- Insulates the copper in one stator slot from the iron. The drive feeds the winding from a 560 V link.
- The slot, measured from the motor's axis: 6.5 mm wide at 23 mm, 11.2 mm wide at 31.6 mm, with a shallow peak at 33.1 mm. Corners have 0.6 mm radii.
- It opens to the bore through a mouth 2.4 mm wide, which a 1.5 mm winding needle must still pass.
- The iron is 75 mm long. A moulded plate 2.5 mm thick lies on each end, open round the slot.
- Goes in endwise before winding. Afterwards a PET wedge, 5.4 mm wide and 0.5 mm thick, slides in endwise between winding and lips and closes the mouth. Then resin fills the slot.
- The winding is held to 130 C.
- 120,000 a year.

The liner has to cover all the iron a wire could touch and take as little copper room as it can. PET film of 0.25 mm does this: it withstands far more than 560 V, and 130 C is about its limit. It is cut flat on a steel-rule die and folded hot over a form of the slot.

The section follows the slot all round and turns in at the mouth. The opening between the lips is 2 mm against 2.4 mm in the iron, so each lip reaches 0.2 mm past the tooth's tip and shields its edge from the wire. The needle keeps 0.25 mm on each side. Once the slot is wound, 0.2 mm of lip is too little to insulate by itself, and a wire could slip out through the opening: the wedge shuts it and laps each lip by 1.7 mm.

The length is 80 mm. The liner thus runs through both end plates and stands 2.5 mm past the iron, which lengthens the surface path from winding to steel at the slot's ends, where the wire bends.

The model, in FreeCAD:

```python
"""Slot liner."""

import FreeCAD as App
import Part
from FreeCAD import Vector
from math import cos, radians, sin, tan

SHEET_T = 0.5
SHEETS = 150
STACK_L = SHEET_T * SHEETS
TEETH = 12
TOOTH_W = 5.6
SLOT_TOP = 23
SLOT_BACK = 32
SLOT_R = 0.6
HALF_PITCH = 180 / TEETH
LINER_T = 0.25
LINER_MOUTH = 2
OVERHANG = 2.5  # the liners run on through the insulators' plates: creepage from winding to iron
LINER_L = STACK_L + 2 * OVERHANG


def slot_corners(inset=0):
    """Half a slot that lies along x, inset from the iron: under the tooth's tip, at its root, and in the middle of the yoke."""
    half, flank, back, top = radians(HALF_PITCH), TOOTH_W / 2 + inset, SLOT_BACK - inset, SLOT_TOP + inset
    return [(top, top * tan(half) - flank / cos(half)), (back * cos(half) + flank * sin(half), back * sin(half) - flank * cos(half)), (back / cos(half), 0)]


def slot_prism(inset=0):
    side = slot_corners(inset)
    points = [Vector(x, -y, 0) for x, y in side] + [Vector(x, y, 0) for x, y in side[1::-1]]
    slot = Part.Face(Part.makePolygon(points + points[:1])).extrude(Vector(0, 0, LINER_L))
    corners = [e for e in slot.Edges if e.BoundBox.ZLength > LINER_L / 2]
    return slot.makeFillet(SLOT_R - inset, corners)


liner = slot_prism().cut(slot_prism(LINER_T))
mouth = Part.makeBox(1, LINER_MOUTH, LINER_L + 2, Vector(SLOT_TOP - 0.5, -LINER_MOUTH / 2, -1))
liner = liner.cut(mouth)

result = liner
Part.show(result)
```
